- Job: spacer round the wafer chuck of a plasma etcher, carrying a ceramic ring, which covers the screws and has room for their heads, and passing 200 W down into the electrode.
- Datum: chuck axis and the electrode's flat aluminium shoulder.
- Chuck: 297 mm diameter, not to be touched. A centred 300 mm wafer above must hide the shoulder.
- Insulating ring outside: 363 mm bore, not to be touched.
- Screws: nine M2.5, equally spaced on a 332.5 mm circle, each within 0.1 mm of true position, pulling 800 N through 6 mm washers.
- Height available: 1 to 2 mm.
- Runs up to 20 K hotter than the electrode; everything bakes at 120 °C.
- Argon, oxygen and CF4 plasma, high vacuum, regular neutral washing. Iron, chromium and nickel harm the wafers.
- Must be impossible to fit wrongly.
- 300 a year, in lots of 25 to 50.

Nothing here needs a step, so the ring is a plain band, the same on both faces. Aluminium 6061-T6 grows with the shoulder and avoids stainless steel's iron, chromium and nickel. Clear sealed anodising, 20 micrometres thick, protects it from the plasma.

The 298.5 mm bore lies midway between chuck and wafer edge, 0.75 mm from each. The 360 mm rim leaves 1.5 mm to the insulator, of which bake-out growth takes 0.41 mm.

Holes are 3.2 ±0.1 mm. At the small limit they give 0.30 mm of radial play, against 0.2 mm of position errors and 0.08 mm of growth at 20 K. Under a washer the screw bears at 800 / 20 = 40 MPa.

Small lots don't pay for a blanking die, so the ring is laser-cut from 1.5 mm levelled sheet, with holes, bore and rim in one holding. All holes go through, but washer and seat close each one round its screw and trap gas there, so the screws or washers must be vented. The seat is to lie flat within 0.2 mm, which needs proving on the first lot.

The part in FreeCAD (millimetres):

```python
"""Ring."""

import FreeCAD as App
import Part
from FreeCAD import Vector

WAFER_D = 300           # SEMI M1 wafer
CHUCK_D = WAFER_D - 3   # the chamber's chuck, which the wafer overhangs
BORE_D = (WAFER_D + CHUCK_D) / 2
OUTER_D = 360
THICKNESS = 1.52
HOLE_CIRCLE_D = 332.5
HOLE_D = 3.2            # for the chamber's M2.5 screws and ISO 7089 washers, with room to run warmer than the electrode
HOLE_COUNT = 9

# Flat band; the underside, which seats on the electrode, is plain like the top
ring = Part.makeCylinder(OUTER_D / 2, THICKNESS)
ring = ring.cut(Part.makeCylinder(BORE_D / 2, THICKNESS + 2, Vector(0, 0, -1)))

# Screw holes, all through; vented screws or washers let the gas out
hole = Part.makeCylinder(HOLE_D / 2, THICKNESS + 2, Vector(HOLE_CIRCLE_D / 2, 0, -1))
holes = [hole.rotated(Vector(0, 0, 0), Vector(0, 0, 1), i * 360 / HOLE_COUNT)
         for i in range(HOLE_COUNT)]
ring = ring.cut(holes)

result = ring
Part.show(result)
```
